A hand exoskeleton carries its thumb drive on a block that slides along the hand. This part joins the block to the base.

Datum: the front fixing screw, on the base's ledge; x outward, y toward the wrist, z up.

- The ledge has M2.5 threads at y 0, 16 and 32. It supports the part from y −16 to 37 and out to x 4.5.
- The base's edges stand at x −4.2 and y −16.2.
- A servo hangs 2.2 mm above the ledge, from y −16 to −8.2 and out to x 15.3.
- The block hangs below, centred on x 17. Its flat top ends 12.5 mm before and behind the bolt. Its guide rib is 30 mm long, 3.8 mm wide and 1.3 mm high, with an M4 clamping bolt through it.
- The block travels 28 mm, centred on y 19, and is stopped at both ends.
- A 30 N push on the thumb, 93 mm ahead of the bolt, tips the block with 2.8 N m.
- Skin-damp indoor air; 10 a year.

The servo leaves 2.2 mm over the ledge, so the plate is 2 mm thick and its three screws are countersunk flush. It is flat 7075-T6, milled to its outline, drilled and anodised; a laser can leave fine cracks in this alloy's edges.

The slot is 4.3 mm wide, which gives the 3.8 mm rib 0.25 mm a side and passes the M4 bolt. Its length is the rib plus the travel, 30 + 28 = 58 mm, so its ends are the stops.

The tipping couple acts between the bolt and the end of the block's flat top, 12.5 mm away, so that end presses with 2,800 / 12.5 = 224 N. It presses upward, off the ledge, so the plate is held by its screws, 17 mm away. If 20 mm of plate shares that, the stress is 224 × 17 / 13.3 = 286 MPa with the block in mid-travel. At the rear stop the pressing end is also 13.5 mm past the last screw, 21.7 mm from it, and the stress is 224 × 21.7 / 13.3 = 365 MPa. Both are more than the 240 MPa at which 6061-T6 sheet may yield, so the plate is 7075-T6, which bears over 450 MPa. The outer corners are rounded at 5 and 6 mm, because they stand out beside the hand.

The model, in CadQuery:

```python
"""Side plate, of 7075-T6 sheet. The front fixing screw, the brief's datum, is at x 53.5, y 52 here; the underside lies on z = 0."""

import cadquery as cq
from math import acos, atan2, cos, hypot, sin

M25_CLEAR = 2.9
M25_SINK = 5.6
SIDE_T, SIDE_X, SIDE_Y = 2, (49.5, 80), (36, 111)
SLOT_X, SLOT_Y, SLOT_W = 70.5, (42, 100), 4.3
SIDE_SCREWS = [(53.5, 52), (53.5, 68), (53.5, 84)]


def tangents(discs):
    """The straight runs of a line that passes discs (x, y, r) in turn, anticlockwise."""
    runs = []
    for (x0, y0, r0), (x1, y1, r1) in zip(discs, discs[1:]):
        angle = atan2(y1 - y0, x1 - x0) - acos((r0 - r1) / hypot(x1 - x0, y1 - y0))
        c, s = cos(angle), sin(angle)
        runs.append(((x0 + r0 * c, y0 + r0 * s), (x1 + r1 * c, y1 + r1 * s)))
    return runs


def outline(*discs):
    """The outline that runs anticlockwise round discs (x, y, r)."""
    runs = tangents([*discs, discs[0]])
    path = cq.Workplane("XY").moveTo(*runs[0][0])
    for (_, end), (following, _) in zip(runs, runs[1:] + runs[:1]):
        path = path.lineTo(*end).tangentArcPoint(following, relative=False)
    return path.close()


(inside, outside), (front, back) = SIDE_X, SIDE_Y
plate = outline(
    (inside + 1, front + 1, 1), (outside - 6, front + 6, 6), (outside - 5, back - 5, 5), (inside + 4, 88, 4)
).extrude(SIDE_T)

slot = (
    cq.Workplane("XY")
    .center(SLOT_X, (SLOT_Y[0] + SLOT_Y[1]) / 2)
    .slot2D(SLOT_Y[1] - SLOT_Y[0], SLOT_W, 90)
    .extrude(SIDE_T)
)

result = (
    plate.cut(slot)
    .copyWorkplane(cq.Workplane("XY", origin=(0, 0, SIDE_T)))
    .pushPoints(SIDE_SCREWS)
    .cskHole(M25_CLEAR, M25_SINK, 90)
)
```
